- Motor shaft of a small oil-filled drive that turns an underwater camera head through a 100:1 strain-wave reducer.
- All places are along the axis, in mm from the drive's outer face, on the output side.
- Wave generator of the reducer: bore 8, from 75.4 to 86.5, held by a set screw.
- Two bearings 6800, 10 × 19 × 5: 91.5 to 96.5, and 122.3 to 127.3.
- Magnet ring: bore 26, from 103 to 117, glued; it must run true inside a 35 mm stator.
- Encoder ring: bore 8, from 133 to 139, glued.
- Peak torque 0.54 N m at 500 rpm.
- Two per vehicle, so 12 a year.

The load asks for little: 0.54 N m in an 8 mm end gives 5 MPa. What matters is that five bought parts with three different bores run true on one axis. I therefore turn the shaft in one piece from 316, from both ends.

The magnet ring needs a 26 mm seat on an otherwise thin shaft. A 28 mm flange, 2 mm thick, stops the ring at 103 mm. Gluing it on a 0.04 mm loose seat leaves room for the film.

The bearings press onto 10 mm seats against 12.5 mm shoulders that face away from each other, so each goes on from its own end. Beyond them the shaft drops to 8 mm. The wave generator's end is only 0.02 mm under size, because a set screw holds it; the encoder's end has 0.04 mm for glue. Overall length is 63 mm.

CAD program (CadQuery, mm):

```python
"""Drive shaft."""

import cadquery as cq

TIGHT = 0.01
BOND = 0.04

STACK_Z = 103
ROTOR_BEARINGS = (91.5, 122.3)
# diameters and their places along z; a third number chamfers that corner
DRIVE_SHAFT = [(0, 76), (8 - 0.02, 76, 0.5), (8 - 0.02, 86.5), (10 + TIGHT, 86.5, 0.3), (10 + TIGHT, 96.5), (12.5, 96.5), (12.5, 101), (28, 101), (28, STACK_Z), (26 - BOND, STACK_Z), (26 - BOND, 117, 0.5), (12.5, 117),
               (12.5, ROTOR_BEARINGS[1]), (10 + TIGHT, ROTOR_BEARINGS[1]), (10 + TIGHT, 133, 0.3), (8 - BOND, 133), (8 - BOND, 139, 0.5), (0, 139)]

piece = (
    cq.Workplane("XZ")
    .polyline([(d / 2, z) for d, z, *_ in DRIVE_SHAFT])
    .close()
    .revolve(360, (0, 0, 0), (0, 1, 0))
)

for d, z, *size in DRIVE_SHAFT:
    if size:
        piece = (
            piece.edges("%CIRCLE")
            .filter(lambda e: abs(e.radius() - d / 2) < 1e-3 and abs(e.Center().z - z) < 1e-3)
            .chamfer(size[0])
        )

result = piece
```
